- One end of a robot arm's upper link. Two identical pieces meet halfway and make the link, so 6 are needed a year.
- Datum: joint axis z, joint plane z = 0, x along the link. The other joint's parallel axis is at x = 410.
- A collar is bonded in at the joint: sleeve 75.6 across, from z = 11 to 19.
- A box tube, 35 in y by 15 in z with 1.5 corners, carries the link's bending. It begins at x = 40, centred at z = 27.5, and runs on into the other piece.
- The joint module reaches in: 64 across to z = 29, 40 across to z = 36.
- A flat lead passes from the joint into the tube.
- Peak moment 42 Nm. Weight counts.
- The printer takes pieces up to 300 mm.

The whole link would be 493 mm long, so it is split at mid-length. This piece is 246 mm and fits the printer. Turned by 180 degrees about z, the same piece makes the other end.

It is sintered in PA12. The nylon only has to bring the joint's moment into the tube. Its pocket grips the tube over 165 mm with 0.15 for glue, and 42 Nm press the tube's sides with about 0.6 MPa at most.

The head is 83 mm wide, with a 75.9 mm socket for the collar and a dome above it for the module. From there the outside narrows in smooth ovals to 46 x 33 at the joint with the other half, which saves weight where the tube does the work. A 33 x 13 passage leads from the dome into the tube for the lead. The seam is filled before lacquering.

CAD program (FreeCAD, mm):

```python
"""Upper arm."""

import math

import FreeCAD as App
import Part
from FreeCAD import Vector

UPPER_L = 410
SPINE, SPINE_X, SPINE_Z, BOND = (35, 15, 2, 1.5), 40, 27.5, 0.15  # the upper arm's box tube: width, height, wall, corner; where it begins; its glue line
HEAD_ROOM = [(36, 24), (34, 30), (24, 38.5), (9, 43)]  # radius, height of the dome over a large module
SLEEVE = (75.6, 8)  # the collar's end that is bonded into a shell: diameter, length
COLLAR_END = 11
HEAD = [((41.5, 11), (-41.5, 11), 41.5), ((42, 13), (-41, 21), 41.3), ((44, 15), (-37, 32), 40.5), ((47, 16), (-27, 42), 39), ((51, 16), (-10, 47.5), 37), ((57, 15), (15, 49), 34)]
UPPER_ROWS = HEAD + [((67, 13), (45, 48.5), 31), ((90, 11), (83, 46.5), 27), ((140, 10), (140, 44), 24)]
Y = Vector(0, 1, 0)
SIDES = (-1, 1)


def sin(a):
    return math.sin(math.radians(a))


def cos(a):
    return math.cos(math.radians(a))


def oval(inner, outer, half):
    """Two half ovals, each a cubic spline through nine points at every 22.5 degrees."""
    a, b = Vector(inner[0], 0, inner[1]), Vector(outer[0], 0, outer[1])
    grow = 3 / (2 + cos(22.5))  # the poles lie this much further out than the points
    rise = grow * sin(22.5) / 3
    poles = [(1, 0), (1, rise)]
    poles += [(grow * cos(22.5 * k), grow * sin(22.5 * k)) for k in range(1, 8)]
    poles += [(-1, rise), (-1, 0)]
    halves = []
    for side in SIDES:
        out = Y * (side * half)
        points = [(a + b) * 0.5 + (a - b) * (side * u / 2) + out * v for u, v in poles]
        curve = Part.BSplineCurve()
        curve.buildFromPolesMultsKnots(points, [4] + [1] * 7 + [4], [float(k) for k in range(9)], False, 3)
        halves.append(curve.toShape())
    return halves


def smooth(rows, steps=3):
    """More rows, on curves that pass through the given ones and never overshoot them."""
    flat = [(*a, *b, half) for a, b, half in rows]
    rates = [[v - u for u, v in zip(a, b)] for a, b in zip(flat, flat[1:])]
    slopes = [rates[0], *([2 * p * q / (p + q) if p * q > 0 else 0 for p, q in zip(a, b)] for a, b in zip(rates, rates[1:])), rates[-1]]
    for i in range(steps * len(rates) + 1):
        k = min(i // steps, len(rates) - 1)
        t = i / steps - k
        r = [(1 + 2 * t) * (1 - t) ** 2 * a + t * (1 - t) ** 2 * p + t * t * (3 - 2 * t) * b + t * t * (t - 1) * q for a, b, p, q in zip(flat[k], flat[k + 1], slopes[k], slopes[k + 1])]
        yield r[:2], r[2:4], r[4]


def lofted(rows):
    """The solid that runs through the rows."""
    ovals = [oval(*r) for r in smooth(rows)]
    faces = [Part.makeLoft([Part.Wire([pair[k]]) for pair in ovals], False, False, False, 8).Faces[0] for k in (0, 1)]
    faces += [Part.Face(Part.Wire(ovals[k])) for k in (0, -1)]
    skin = Part.makeCompound(faces)
    skin.sewShape()
    return Part.makeSolid(skin.Shells[0])


def socket_for(sleeve, dome):
    """The room in a shell's end: the seat for a collar's sleeve, and that dome behind it."""
    r, end = sleeve[0] / 2 + BOND, COLLAR_END + sleeve[1]
    profile = [(0, COLLAR_END - 1), (r + 0.4, COLLAR_END - 1), (r + 0.4, COLLAR_END), (r, COLLAR_END + 0.4), (r, end), *dome, (0, dome[-1][1])]
    points = [Vector(x, 0, z) for x, z in profile]
    face = Part.Face(Part.makePolygon(points + points[:1]))
    return face.revolve(Vector(0, 0, 0), Vector(0, 0, 1), 360)


def spine_room(grow, start, end):
    """A bar along x with the spine's section, grown by so much on every side."""
    width, high, _, r = SPINE
    width, high = width + 2 * grow, high + 2 * grow
    bar = Part.makeBox(end - start, width, high, Vector(start, -width / 2, SPINE_Z - high / 2))
    return bar.makeFillet(r + grow, [e for e in bar.Edges if e.BoundBox.XLength > 1])


part = lofted(UPPER_ROWS + [((UPPER_L / 2, 10), (UPPER_L / 2, 43), 23)])
part = part.cut(socket_for(SLEEVE, HEAD_ROOM))
part = part.cut(spine_room(BOND, SPINE_X - BOND, UPPER_L / 2 + 1))
part = part.cut(spine_room(-1, 20, SPINE_X))

result = part
Part.show(result)
```
